Removable panels close seven bays of a gas cart's welded frame, and each panel needs a support along both of its upright edges, so 560 supports are made a year. A support joins the inner face of a post of 30 mm square steel tube with a 1.5 mm wall, in a bay 255 mm high; the panel's back lies on it 2.5 mm behind the post's outer face, and the panel's holes for M4 screws lie 10 mm from the post's inner face, at mid-height and 110 mm above and below. Each pair holds a panel of up to 3 kg with its fittings, and the screws are undone whenever the cart is serviced. One screw of each panel also earths it, through a toothed washer under its head that bites through the panel's paint.

The posts' 1.5 mm wall would hold barely two turns of an M4 thread, too few for screws that are undone at each service. A flat strip of 4 mm steel gives more than five turns at 0.7 mm pitch, without any loose or pressed-in nut.

The strip is 20 mm wide, which puts the three threads on its centre line, 10 mm from the post. It is 245 mm long in a bay of 255 mm. The 5 mm left at each end keep it off the welds in the frame's corners.

S235 welds readily to the tube posts. The outline is cut by laser, then the holes are drilled and tapped. No fold is needed, because the panel weighs only 3 kg and the strip is held along its whole edge. The threads are kept free of paint, so that the screw with the toothed washer makes the earth connection.

The part in OpenSCAD (millimetres):

```openscad
// Panel batten. The panel's back lies on z = 0; y runs up the post, and x = 0 lies 10 mm from the post's inner face.

$fn = 96;

batten_w = 20;
batten_l = 245;
batten_t = 4;
hole = 4;
hole_pitch = 110;
hole_count = 3;
eps = 0.01;

// Positions of count items at the given pitch, centred on middle
function row(pitch, count, middle = 0) =
    [for (k = [0 : count - 1]) middle + pitch * (k - (count - 1) / 2)];

batten_holes = row(hole_pitch, hole_count);

module batten() {
    difference() {
        translate([-batten_w / 2, -batten_l / 2, -batten_t])
            cube([batten_w, batten_l, batten_t]);

        for (y = batten_holes)
            translate([0, y, -batten_t - eps])
                cylinder(d = hole, h = batten_t + 2 * eps);
    }
}

batten();
```
